A motor controller needs to know the shaft's speed. This part turns with the shaft and gives a reflective optical sensor something to count.

- Shaft end: 5.5 mm across with two flats 4.5 mm apart, standing 1.4 mm above a shoulder. An M3 screw with a 7 mm washer goes into its end.
- Sensor: looks down from above at 16 mm from the axis, with a dark hole behind the part.
- Speed: 300 to 18,000 rpm. The controller wants at least 50 pulses a second at the lowest speed.
- Room: a fixed grommet begins 20 mm from the axis, and the casing is 1.5 mm below the shoulder.
- Warm, dusty cooling air flows past.
- Needed: 1,000 a year.

At 300 rpm the shaft makes five turns a second, so ten marks would just do. I take twelve teeth: 60 pulses a second at the bottom and 3,600 at the top.

White acetal reflects well by itself, so there is no paint to wear off. The gaps show the sensor the dark hole behind.

The disc is 36 mm across, which leaves 2 mm to the grommet. Slots 3.5 mm wide run in to a 25 mm root circle. At the sensor's radius the teeth are about 4.9 mm wide, so light and dark both last long enough to read. Rim speed is 34 m/s, and the stress is only about 1,410 × 34² = 1.6 MPa.

The bore copies the shaft's flats with 0.2 mm of play, so the wheel is driven by shape. Its thickness of 1.5 mm is 0.1 mm more than the shaft end's height: the washer nips the wheel, then lands on metal.

A flat part like this is laser-cut from sheet without tooling.

The part in CadQuery (millimetres):

```python
"""Speed wheel."""

import cadquery as cq

WHEEL_D = 36
WHEEL_ROOT = 25
WHEEL_T = 1.5
WHEEL_TEETH = 12
STUB_D = 5.5
STUB_FLATS = 4.5


def stub(play=0):
    """The section of the armature's end, whose two flats drive the speed wheel."""
    return (
        cq.Sketch()
        .circle((STUB_D + play) / 2)
        .rect(2 * STUB_D, STUB_FLATS + play, mode="i")
    )


slots = (
    cq.Workplane("XY")
    .polarArray(WHEEL_D / 2, 0, 360, WHEEL_TEETH)
    .slot2D(WHEEL_D - WHEEL_ROOT, 3.5)
    .extrude(WHEEL_T)
)
bore = cq.Workplane("XY").placeSketch(stub(0.2)).extrude(WHEEL_T)

wheel = cq.Workplane("XY").circle(WHEEL_D / 2).extrude(WHEEL_T).cut(slots).cut(bore)

result = wheel
```
